Please design the front half of a bench water bath's housing, 3,000 a year. The rear half meets it at mid-depth. Measure from the bath's centre and the bench, u to the right.

- Top: the tank's rim, 352.8 x 320.8 inside at the housing's top edge, fits over it; a soft strip, 5 mm wide, rests at height 216.5. A tank fitting reaching 170 out at mid-depth, left, must pass when the tank is lowered.
- Bottom panel: at height 11, M4 screws at u ±110, 148 forward, and u ±164, 100 forward.
- Front: snap-in switches for cut-outs 22 x 28.5 at (-73, 48), 13 x 19.2 at (70, 48). A printed overlay, 202 x 94, centred at height 62, is glued on. Its display windows are 81 x 30 at (0, 82), 43 x 13 at (15, 55). Keys, 14 across, at (±10, ±30; 26). Five 3 mm lamps, 12.5 apart, height 39.5. Board posts, 4.2 shanks, at (±47; 21, 58).
- Right side: M10 bush, 54 forward, 38 up.

The tank stands on its own supports. Expect damp air and wiping.

The housing carries no water, so 1 mm mild steel with powder coat is enough, and laser and brake need no dies of their own. An open U, 350 mm wide, leaves the brake free access; the half stops 0.2 mm short of mid-depth.

The lower flange is 20 mm wide and has four 5.4 mm holes for press-in M4 nuts. The top flange is only 7 mm, just enough for the soft strip. At the sides it starts 32 mm from the joint, because its edge at 168 mm would catch the fitting that reaches 170. Slits of 1.5 mm part the flanges at the corners.

Switch cut-outs are 0.2 mm over the sizes that the switches ask for, to leave room for the powder. Display openings are 1 mm larger all round than the windows and lamp holes are 4 mm, so the steel's edge stays out of sight. The bush gets a 10.5 mm hole.

CAD program (CadQuery, mm):

```python
"""Case front. z = 0 is its lower edge, 11 mm above the bench; y points forward and x to the left as seen from the front, so u = -x."""

import math
import cadquery as cq

T, S = 1, 0.8  # painted steel and stainless sheet
BEND = 2 * T  # outer radius of a flange
CASE_W, CASE_D, CASE_R = 350, 318, 6
TOP = 220
FOOT_H, FOOT_Y = 10, 100
BASE = FOOT_H + T
RIM_GAP = 2.7
CASE_H = TOP - S - RIM_GAP - BASE
SEAM, MITRE = 0.4, 1.5
TOP_FLANGE, LOW_FLANGE, PASSAGE = 7, 20, 32  # the top flange leaves a passage for the tank's fittings and for warm air
SCREW_INSET = 11
CASE_NUTS = [(s * x, y) for s in (-1, 1) for x, y in ((110, CASE_D / 2 - SCREW_INSET), (CASE_W / 2 - SCREW_INSET, FOOT_Y))]  # over the bottom panel's screws
CLINCH_HOLE = 5.4
STANDOFF_HOLE = 4.2
COAT = 0.2
CUTOUT_AT = (54, 38)
CUTOUT_BUSH = 10
PV_AT = (0, 82)
PV_WINDOW = (81, 30)
SV_AT = (15, 55)
SV_WINDOW = (43, 13)
DISPLAYS = (PV_AT, PV_WINDOW), (SV_AT, SV_WINDOW)
LAMPS = [(12.5 * k, 39.5) for k in range(-2, 3)]
KEYS = [(20 * k - 30, 26) for k in range(4)]
KEY_D = 14
DISPLAY_MARGIN, LAMP_HOLE = 1, 4  # the case's openings behind the overlay's
MAINS_AT, MAINS_ROCKER = (-73, 48), dict(cut=(28.5, 22))
OUTLET_AT, OUTLET_ROCKER = (70, 48), dict(cut=(19.2, 13))
ROCKERS = (MAINS_AT, MAINS_ROCKER), (OUTLET_AT, OUTLET_ROCKER)
CONTROL_POSTS = [(u, v) for u in (-47, 47) for v in (21, 58)]  # all below the tank, where a driver reaches
FRONT = cq.Plane(origin=(0, CASE_D / 2, -BASE), xDir=(-1, 0, 0), normal=(0, 1, 0))
SIDE = cq.Plane(origin=(-CASE_W / 2 + T, 0, -BASE), xDir=(0, -1, 0), normal=(-1, 0, 0))  # inner face of the right side
RESET_HOLE = (*CUTOUT_AT, CUTOUT_BUSH + 0.5)


def bent(plane, edge, width, z, up):
    """Section of a flange turned in from the wall at edge, bent at an inner radius of one thickness."""
    s = math.copysign(1, edge)
    c, h = edge - s * BEND, z + up * BEND  # centre of the bend
    k = math.sqrt(0.5)
    return (
        plane.moveTo(edge, h)
        .threePointArc((c + s * k * BEND, h - up * k * BEND), (c, z))
        .lineTo(edge - s * width, z)
        .lineTo(edge - s * width, z + up * T)
        .lineTo(c, z + up * T)
        .threePointArc((c + s * k * (BEND - T), h - up * k * (BEND - T)), (edge - s * T, h))
        .close()
    )


def case_half():
    """A U that opens toward -y, with flanges turned in at both edges."""
    x, y = CASE_W / 2, CASE_D / 2
    half = (
        cq.Workplane("XY", origin=(0, SEAM / 2, BEND))
        .box(CASE_W, y - SEAM / 2, CASE_H - 2 * BEND, centered=(True, False, False))
        .edges("|Z and >Y")
        .fillet(CASE_R)
        .faces("|Z or <Y")
        .shell(-T)
    )
    for z, up, width, start in ((0, 1, LOW_FLANGE, SEAM / 2), (CASE_H, -1, TOP_FLANGE, PASSAGE)):
        half = half.union(bent(cq.Workplane("YZ"), y, width, z, up).extrude(x - CASE_R, both=True))
        for s in (-1, 1):
            side = cq.Workplane("XZ", origin=(0, start, 0))
            half = half.union(bent(side, s * x, width, z, up).extrude(-(y - CASE_R - start)))
    for s in (-1, 1):
        half = half.cut(
            cq.Workplane("XY")
            .box(LOW_FLANGE * math.sqrt(2), MITRE, CASE_H)
            .rotate((0, 0, 0), (0, 0, 1), s * 45)
            .translate((s * (x - LOW_FLANGE / 2 - 4), y - LOW_FLANGE / 2 - 4, CASE_H / 2))
        )
    return half.cut(cq.Workplane("XY").pushPoints(CASE_NUTS).circle(CLINCH_HOLE / 2).extrude(T))


def front_cutouts():
    cuts = (
        cq.Workplane(FRONT)
        .pushPoints(KEYS)
        .circle(KEY_D / 2)
        .pushPoints(LAMPS)
        .circle(LAMP_HOLE / 2)
        .pushPoints(CONTROL_POSTS)
        .circle(STANDOFF_HOLE / 2)
    )
    for at, size in ROCKERS:
        cuts = cuts.pushPoints([at]).rect(*[side + COAT for side in size["cut"][::-1]])
    cuts = cuts.extrude(-T)
    for at, size in DISPLAYS:
        window = (
            cq.Workplane(FRONT)
            .pushPoints([at])
            .rect(*[side + 2 * DISPLAY_MARGIN for side in size])
            .extrude(-T)
            .edges("|Y")
            .fillet(2)
        )
        cuts = cuts.union(window)
    return cuts


def side_hole(y, z, d):
    return cq.Workplane(SIDE).pushPoints([(-y, z)]).circle(d / 2).extrude(T)


result = case_half().cut(front_cutouts()).cut(side_hole(*RESET_HOLE))
```
